A motor's front ball bearing, 85 mm outside and 19 mm wide, sits in an aluminium bracket and must not move when the shaft is pushed inward with 490 N. Design the piece that holds its outer ring from behind. The ring stands 0.15 mm proud of the bracket's face at nominal width and may be 0.12 mm narrower; inside 75 mm diameter lies its seal, which may not be touched. The bracket offers three M5 threads on a 95 mm circle, at 30, 150 and 270 degrees. Windings leave a round space of 107 mm, and the rotor turns 3.5 mm behind the bearing inside 84 mm diameter, and 6.5 mm behind it further out, where screw heads 2.75 mm high must fit too. We need 6,000 a year.

With a flat seat and three screws, a plain washer does the job, so I stamp it from 2 mm DC01 and zinc plate it. The 78 mm bore laps the bearing's outer ring by 3.5 mm and stays 1.5 mm clear of the seal all round. The outside is 105 mm, which leaves 1 mm to the windings and 2.25 mm of metal beyond the 5.5 mm screw holes.

The push puts 163 N on each screw, about 7 mm from where the ring bears. Counting 20 mm of width at each screw, bending comes to 163 × 7 / 13.3 = 86 MPa, within what mild sheet carries. The plate takes 2 of the 3.5 mm behind the bearing, and plate and heads 4.75 of the 6.5 mm further out. The ring needs no step: even the narrowest bearing stands 0.03 mm proud, so a flat face still clamps it.

CAD program (CadQuery, mm):

```python
"""Bearing retainer. Clamps the front bearing's outer ring"""

import cadquery as cq

PAD_AT = 30
RETAINER_R = 47.5
RETAINER_D = 105
RETAINER_BORE = 78
RETAINER_T = 2

retainer = (
    cq.Workplane("XY")
    .circle(RETAINER_D / 2)
    .circle(RETAINER_BORE / 2)
    .extrude(RETAINER_T)
    .cut(
        cq.Workplane("XY")
        .polarArray(RETAINER_R, PAD_AT, 360, 3)
        .circle(5.5 / 2)
        .extrude(RETAINER_T)
    )
)

result = retainer
```
